- Arm of a racing quadcopter: it joins the hub to one motor mount. 1,200 a year.
- All distances run outward from the hub's centre. The motor's axis is at 425 mm and pulls up with 50 N.
- The hub's socket is 20 × 20 mm and ends at 104.5 mm. Upright M4 bolts pass at 64 and 96 mm, and a level one at 78.5.
- The motor mount has the same socket from 370 mm outward, with upright M3 bolts at 379 and 395 mm and a level one at 387.
- The part must stay outside 30 mm, where the boards are, and inside 410 mm, where the motor's screws begin.
- Its own bending may lift the motor 5 mm at most; its mass may be 45 g at most.
- Three motor leads, 5 mm thick, should run guarded along it.
- Crashes, wet grass, dust. Carbon fibre can't be worked.

Stiffness for little mass calls for a thin closed section, and the square sockets settle its outside at 20 mm. I take drawn 6061-T6 tube with a 0.5 mm wall. It weighs about 39 g and lifts the motor 50 × 320.5³ / (3 × 69,000 × 2,411) = 3.3 mm. A 1 mm wall would weigh about 76 g, far over the limit.

The worst section is at the 96 mm bolt, where the holes leave 2,012 mm⁴: 50 × 329 × 10 / 2,012 = 82 MPa, against a yield of about 240.

The tube is 375 mm long, from 34 to 409 mm. Its six cross-drillings are 4.2 mm for M4 and 3.2 mm for M3. One jig that stops on the root end drills them both ways, so the two ends agree. The tube is then deburred inside and out, because leads run in it, and anodised. The wall can't take a bolt's clamp alone, so each bolt needs a spacer inside.

The part in build123d (millimetres):

```python
"""Arm tube."""

from build123d import *

TUBE, TUBE_CORNER, TUBE_LENGTH = 20, 1, 375
TUBE_WALL = 0.5
DIAGONAL = 850
MOTOR_AT = DIAGONAL / 2
TUBE_FROM = 34
ROOT_BOLTS, ROOT_CROSS = (64, 96), 78.5
M3_HOLE = 3.2
M4_HOLE = 4.2
BOX_BOLTS, BOX_CROSS = (-46, -30), -38


def tube_holes():
    """Upright holes and cross holes of a tube: (distance from its root end, diameter)."""
    upright = [(r - TUBE_FROM, M4_HOLE) for r in ROOT_BOLTS] + [(MOTOR_AT + x - TUBE_FROM, M3_HOLE) for x in BOX_BOLTS]
    return upright, [(ROOT_CROSS - TUBE_FROM, M4_HOLE), (MOTOR_AT + BOX_CROSS - TUBE_FROM, M3_HOLE)]


with BuildPart() as tube:
    with BuildSketch(Plane.YZ):
        RectangleRounded(TUBE, TUBE, TUBE_CORNER)
        RectangleRounded(TUBE - 2 * TUBE_WALL, TUBE - 2 * TUBE_WALL, TUBE_CORNER - TUBE_WALL, mode=Mode.SUBTRACT)
    extrude(amount=TUBE_LENGTH)
    for plane, holes in zip((Plane.XY, Plane.XZ), tube_holes()):
        with BuildSketch(plane):
            for x, hole in holes:
                with Locations((x, 0)):
                    Circle(hole / 2)
        extrude(amount=TUBE, both=True, mode=Mode.SUBTRACT)

result = tube.part
```
